A small brushed motor needs its pinion. The shaft is 1.0 mm, knurled, and ends 2.3 mm above the motor's front face, which is the datum; a fixed nose round the shaft takes up the first 0.6 mm. The pinion must stay on the shaft through stalls and reversals for the life of a toy car's servo.

It drives a plastic wheel of 41 teeth, module 0.3, 25° pressure angle, 12.15 mm over the tips, 7.25 mm away, lying between 1.0 and 1.8 mm above the datum. The ratio is 4.56:1. Room round the pinion is 3.9 mm across and ends at 2.75 mm. The motor gives 2.2 mN·m at stall and runs at 21,500 rpm. The wheel is lowered into mesh from the shaft's free end. Quantity: 300,000 a year.

The tooth load is small, 2.2 / 1.3 = 1.7 N. The grip on a 1 mm shaft is the hard part, since a plastic pinion this size would creep and slip. Brass C360 holds a press fit and cuts freely, so the pinion is turned and drilled from bar, then hobbed and tumbled.

The bore is 0.95 mm, 0.05 under the shaft, with a 0.2 mm lead-in to start it over the knurl. The ratio asks for 9 teeth. At 25° fewer than about 11 are undercut, so I shift the profile by 0.45 module. The root circle is then 2.2 mm, which leaves 0.6 mm of wall round the bore.

A length of 1.5 mm puts it between 0.8 and 2.3 mm above the motor's face, clear of the nose and past both sides of the wheel. The tips are chamfered by 0.3 mm at the free end, above the mesh, to lead the wheel in.

CAD program (build123d, mm):

```python
"""Motor pinion, free end up; z = 0 is its lower end, 0.8 mm above the motor's front face."""

import math
from collections import namedtuple
from build123d import *

DECK_Z = 17.8
LEAD_IN = 0.3
Stage = namedtuple("Stage", "module centres pinion wheel shift pinion_d wheel_d")  # counts of teeth, the pinion's shift, diameters over the tips
STAGES = [Stage(0.3, 7.25, 9, 41, 0.45, 3.5, 12.15),
          Stage(0.3, 7.65, 10, 42, 0.15, 3.7, 12.75),
          Stage(0.4, 7.65, 9, 30, 0.2, 4.55, 12.25),
          Stage(0.5, 8.4, 9, 24, 0.3, 5.75, 13)]
PRESSURE_ANGLE, BACKLASH, ROOT_CLEARANCE = 25, 0.05, 0.25  # the last in modules
FACES, PINION_L = (0.8, 1.1, 2.1, 2.85), 1.5  # width in mesh, stage by stage; length of the motor's pinion
DECK_GAP = 0.2
PINION_BORE_D, PINION_LEAD_IN = 0.95, 0.2  # pressed over the shaft's knurl
Teeth = namedtuple("Teeth", "count module shift thinning tip root z0 z1 phase")


def involute(angle):
    return math.tan(angle) - angle


def pair(stage, pinion_z, wheel_z, wheel_phase=0.5):
    """The two toothings of a stage, each between two heights; the wheel's shift makes up the centre distance."""
    pressure, count, clearance = math.radians(PRESSURE_ANGLE), stage.pinion + stage.wheel, ROOT_CLEARANCE * stage.module
    working = math.acos(stage.module * count / 2 * math.cos(pressure) / stage.centres)
    shifts = (involute(working) - involute(pressure)) * count / 2 / math.tan(pressure)
    pinion_r, wheel_r = stage.pinion_d / 2, stage.wheel_d / 2
    return (Teeth(stage.pinion, stage.module, stage.shift, 0, pinion_r, stage.centres - wheel_r - clearance, *pinion_z, 0),
            Teeth(stage.wheel, stage.module, shifts - stage.shift, BACKLASH, wheel_r, stage.centres - pinion_r - clearance, *wheel_z, wheel_phase))


FIRST_Z = DECK_Z + DECK_GAP
MOTOR_PINION, WHEEL_1 = pair(STAGES[0], (DECK_Z, DECK_Z + PINION_L), (FIRST_Z, FIRST_Z + FACES[0]), 0)


def level(z):
    return Plane.XY.offset(z)


def polar(radius, angle):
    return radius * math.cos(math.radians(angle)), radius * math.sin(math.radians(angle))


def gear_outline(teeth):
    """Involute teeth with round roots, the first tooth phase pitches past +x."""
    pressure = math.radians(PRESSURE_ANGLE)
    base, tip, root = teeth.module * teeth.count / 2 * math.cos(pressure), teeth.tip, teeth.root
    foot, pitch = max(base, root + teeth.module / 3), 360 / teeth.count
    thickness = math.pi / 2 + 2 * teeth.shift * math.tan(pressure) - teeth.thinning / teeth.module

    def half_angle(radius):
        return math.degrees(thickness / teeth.count + involute(pressure) - involute(math.acos(min(base / radius, 1))))

    radii = [foot + (tip - foot) * share for share in (0, 0.15, 0.4, 0.7, 1)]
    with BuildSketch(mode=Mode.PRIVATE) as outline:
        with BuildLine():
            for angle in ((k + teeth.phase) * pitch for k in range(teeth.count)):
                rising, falling = ([polar(r, angle + side * half_angle(r)) for r in radii] for side in (-1, 1))
                Spline(*rising)
                Line(rising[-1], falling[-1])
                Spline(*falling[::-1])
                ThreePointArc(falling[0], polar(root, angle + pitch / 2), polar(foot, angle + pitch - half_angle(foot)))
        make_face()
    return outline.sketch


def toothing(teeth, entry=None):
    """A toothed ring; entry is the chamfer (in from the tips, down from the top) that leads the mating wheel into it."""
    with BuildPart(mode=Mode.PRIVATE) as ring:
        with BuildSketch(level(teeth.z0)):
            add(gear_outline(teeth))
        extrude(amount=teeth.z1 - teeth.z0)
        if entry:
            inward, down = entry
            add(turned([(teeth.tip - inward, teeth.z1), (teeth.tip + inward, teeth.z1 - 2 * down), (teeth.tip + inward, teeth.z1)]), mode=Mode.SUBTRACT)
    return ring.part


def turned(corners, x=0, y=0):
    """A round body about the upright through (x, y), from its corners (radius, z) or (radius, z, rounding)."""
    with BuildPart(mode=Mode.PRIVATE) as body:
        with BuildSketch(Plane.XZ) as section:
            Polygon(*[corner[:2] for corner in corners], align=None)
            for corner in corners:
                if len(corner) > 2:
                    fillet(section.vertices().sort_by_distance(corner[:2])[0], corner[2])
        revolve(axis=Axis.Z)
    return Pos(x, y) * body.part


def socket(diameter, mouth, floor, x=0, y=0, lead_in=LEAD_IN):
    """A round hole from z = mouth to z = floor, with a lead-in."""
    step = math.copysign(lead_in, floor - mouth)
    return turned([(0, mouth), (diameter / 2 + lead_in, mouth), (diameter / 2, mouth + step), (diameter / 2, floor), (0, floor)], x, y)


with BuildPart() as pinion:
    add(toothing(MOTOR_PINION._replace(z0=0, z1=PINION_L), (LEAD_IN, LEAD_IN)))
    add(socket(PINION_BORE_D, 0, PINION_L, lead_in=PINION_LEAD_IN), mode=Mode.SUBTRACT)

result = pinion.part
```
